A toy robot's left foot has a small greased gearbox, and this lid closes it and carries the motor. Measure from the 2 mm wheel axle, which passes through, and from the case's rim, which spans 42.5 ahead to 8.8 behind and 8.7 below to 15.5 above. Three fixed 2 mm gear pins stand 6.4 mm above the axle and 6.4, 15.4 and 24.4 mm ahead; they end 1.5 mm outside the rim. Their gears reach to 5.7, 3.1 and 0.5 mm inside the rim in that order, and the hub on the axle to 4.0 mm; all need a little end play. The motor shaft is level with the axle, 30.7 ahead. The motor has a can of 20 x 15 mm with flats above and below, a 6 mm nose, and a pinion 6.3 mm across. Two 2 mm screws bite in the case 12 above the axle, 1.8 behind and 34 ahead. The last gear mesh carries up to 10 N. We build 100,000 a year.

One ABS moulding can do three jobs here: close the case, hold the outer ends of the pins, and locate the motor. That keeps the gear centres on this side in one tool, so the 10 N at the last mesh can't tilt a pin.

The plate is 1.6 mm thick. From its inner side, posts of about 4 mm reach down to each gear and leave 0.15 mm of end play, or 0.2 at the axle's hub. The pins' bores are 2.03 mm at the outer end and widen inward by 0.75° a side for the mould, so the posts guide the pins in but hold them only near their outer ends. The axle runs in a bore of 2.15 mm.

On the outside, a collar 3 mm high follows the motor's can with 0.1 mm of room, and its flats stop the motor from turning. The nose sits in a 6.15 mm hole. The pinion is too wide for that hole, so it is pressed on from inside after the motor is seated. Two pins get a small raised boss outside. The one 24.4 mm ahead needs none, because the motor's face covers its end.

The part in build123d (millimetres):

```python
"""Gearcase lid left. X runs backward, Y up and Z outward, toward the motor. The wheel axle is at X = 28, Y = 12, and the case's rim at Z = 34.4."""

import cmath
import math
from dataclasses import dataclass
from functools import cache
from build123d import *

DRAFT = 1.0
RIB_DRAFT = 0.75


@dataclass(frozen=True)
class Screw:
    """A pan-head tapping screw and the sizes of its bosses."""
    d: float
    length: float
    head: float
    head_high: float
    pilot: float
    clear: float
    well: float
    boss: float
    spigot: float


SMALL = Screw(2.0, 6, 3.8, 1.6, 1.6, 2.3, 4.3, 4.6, 3.6)
WHEEL_D = 24
DRIVEN_AXLE = (28, WHEEL_D / 2)
MODULE = 0.5
PINION = 10
PIN = 2
PIN_LOOSE = 2.15
MOTOR_D = 20
MOTOR_FLATS = 15
MOTOR_BOSS = 6
FOOT_WHEEL = 26
GEAR_WIDE = 2
GEAR_STEP = 2.6
GEAR_CENTRES = MODULE * (PINION + FOOT_WHEEL) / 2
GEAR_PINS = [(DRIVEN_AXLE[0] - GEAR_CENTRES * (math.sqrt(0.5) + k), DRIVEN_AXLE[1] + GEAR_CENTRES * math.sqrt(0.5)) for k in (2, 1, 0)]
FOOT_MOTOR = (GEAR_PINS[0][0] - GEAR_CENTRES * math.sqrt(0.5), DRIVEN_AXLE[1])
CASE_RIM = 34.4
CASE_TOP = 36
FIRST_GEAR = 33.9
CASE_OUTLINE = [(-14.5, 3.3, 3), (36.8, 3.3, 8), (36.8, 16, 8), (32.5, 27.5, 3), (-14.5, 27.5, 3)]
CASE_SCREWS = [(-6, 24), (29.8, 24)]
AXLE_HUB = 4


def corners(points, fill):
    """An outline's corners, the ways of its sides, the angle at each corner and how far its radius reaches along the sides."""
    at, n = [complex(*p[:2]) for p in points], len(points)
    sides = [at[(k + 1) % n] - at[k] for k in range(n)]
    turns = [cmath.phase(sides[k] / sides[k - 1]) for k in range(n)]
    reach = [(p[2] if len(p) > 2 else 0) * math.tan(abs(turn) / 2) for p, turn in zip(points, turns)]
    room = [min(1, fill * abs(sides[k]) / (reach[k] + reach[(k + 1) % n] or 1e-9)) for k in range(n)]
    return at, [s / abs(s) for s in sides], turns, [reach[k] * min(room[k - 1], room[k]) for k in range(n)]


def inset(points, by, least=0.3):
    """The outline moved inward, by one amount or by one for each side; round corners keep the radius least."""
    at, ways, turns, reach = corners(points, 0.92)
    by, hand, out = by if isinstance(by, list) else [by] * len(at), math.copysign(1, sum(turns)), []
    for k, turn in enumerate(turns):
        mean, skew = (by[k - 1] + by[k]) / 2, (by[k - 1] - by[k]) / 2
        slide = skew * hand / math.sin(turn / 2) if abs(turn) > 0.5 else 0
        p = at[k] + ways[k - 1] * cmath.rect(1, turn / 2) * complex(slide, hand * mean / math.cos(turn / 2))
        radius = reach[k] and max(reach[k] / math.tan(abs(turn) / 2) - mean * math.copysign(1, turn * hand), least)
        out.append((p.real, p.imag, radius))
    return out


def outline_edges(points, place):
    """The lines and arcs through the corners, in their order."""
    at, ways, turns, reach = corners(points, 0.99)
    spot, edges = lambda p: place(p.real, p.imag), []
    for k, turn in enumerate(turns):
        start, end, following = at[k] - ways[k - 1] * reach[k], at[k] + ways[k] * reach[k], (k + 1) % len(at)
        if reach[k]:
            middle = (start + end) / 2 - 1j * (end - start) / 2 * math.tan(turn / 4)
            edges.append(Edge.make_three_point_arc(spot(start), spot(middle), spot(end)))
        edges.append(Edge.make_line(spot(end), spot(at[following] - ways[k] * reach[following])))
    return edges


def outline(points, place=lambda x, y: (x, y, 0)):
    return Wire(outline_edges(points, place))


def flattened(solid):
    """A ruled loft with true planes for its flat sides."""
    flat = lambda face: face.geom_type == GeomType.BSPLINE and face.is_planar
    return Solid(Shell([Face(face.outer_wire()) if flat(face) else face for face in solid.faces()])) if any(map(flat, solid.faces())) else solid


def slab(points, z0, z1, t=0, draft=DRAFT, bevel=0, edge=0, lean=0, true_at=None, least=0.3):
    """An extrusion that narrows toward z1 by its draft, t inside the outline, with a bevel or a round edge at z1."""
    way, true_at = math.copysign(1, z1 - z0), z0 if true_at is None else true_at
    ring = lambda z, more=0: outline(inset(points, t + more + way * (z - true_at) * math.tan(math.radians(draft)), least), lambda x, y: (x, y, z - lean * y))
    if not draft and not bevel:
        solid = Solid.extrude(Face(ring(z0)), (0, 0, z1 - z0))
    else:
        solid = Solid.make_loft([ring(z0), ring(z1 - way * bevel), ring(z1, bevel)] if bevel else [ring(z0), ring(z1)], ruled=True)
        solid = flattened(solid)
    return solid.fillet(edge, solid.faces().sort_by(Axis.Z)[-1 if way > 0 else 0].edges()) if edge else solid


def post(at, d, z0, z1, draft=DRAFT, lead=0):
    """A boss or a core pin: d across at its tip z0, where it has its lead-in, and wider toward z1."""
    way, r = math.copysign(1, z1 - z0), d / 2
    line = [(0, z0), *([(r - lead, z0), (r, z0 + way * abs(lead))] if lead else [(r, z0)]), (r + abs(z1 - z0) * math.tan(math.radians(draft)), z1), (0, z1)]
    return turned(line).moved(Pos(*at))


def hole(at, d, z0, z1, lead=0):
    """A straight bore with its mouth, and a lead-in, at z0."""
    return post(at, d, z0, z1, 0, -lead)


def turned(line):
    """An outline (radius, Z) revolved about Z."""
    return Solid.revolve(Face(outline(line, lambda r, z: (r, 0, z))), 360, Axis.Z)


def join(*solids):
    add(list(solids), clean=False)


def cut(*solids):
    add(list(solids), mode=Mode.SUBTRACT, clean=False)


GEAR_TOPS = [*(FIRST_GEAR - GEAR_STEP * k for k in range(3)), FIRST_GEAR - 2 * GEAR_STEP - GEAR_WIDE - 0.3]  # the motor's side of each wheel


def motor_section(at, play):
    """The outline of a motor's can, flats above and below."""
    r, flat = MOTOR_D / 2 + play, MOTOR_FLATS / 2 + play
    with BuildSketch() as can:
        with Locations(at):
            Circle(r)
            Rectangle(3 * r, 2 * flat, mode=Mode.INTERSECT)
    return can.sketch.face()


@cache
def make_gearcase_lid_left():
    stands = [*(top + 0.15 for top in GEAR_TOPS[:3]), GEAR_TOPS[3] + AXLE_HUB + 0.2]
    with BuildPart() as part:
        join(slab(CASE_OUTLINE, CASE_RIM, CASE_TOP))
        extrude(motor_section(FOOT_MOTOR, 1.15).moved(Pos(0, 0, CASE_TOP)), 3)  # socket for the motor
        extrude(motor_section(FOOT_MOTOR, 0.1).moved(Pos(0, 0, CASE_TOP)), 3, mode=Mode.SUBTRACT)
        join(*(post(at, 3.95, z, CASE_RIM + 0.5) for at, z in zip([*GEAR_PINS, DRIVEN_AXLE], stands)))
        join(*(post(at, 4.2, CASE_TOP + 1.1, CASE_TOP - 0.5) for at in GEAR_PINS[1:]))  # the motor shuts the first pin in
        cut(*(post(at, PIN + 0.03, CASE_TOP + 0.01, z - 0.01, RIB_DRAFT) for at, z in zip(GEAR_PINS, stands)), hole(DRIVEN_AXLE, PIN_LOOSE, stands[3] - 0.01, CASE_TOP + 1, 0.2))
        cut(hole(FOOT_MOTOR, MOTOR_BOSS + 0.15, CASE_TOP + 0.01, CASE_RIM - 1, 0.3), *(hole(at, SMALL.clear, CASE_TOP + 1, CASE_RIM - 1) for at in CASE_SCREWS))
    return part.part


result = make_gearcase_lid_left()
```
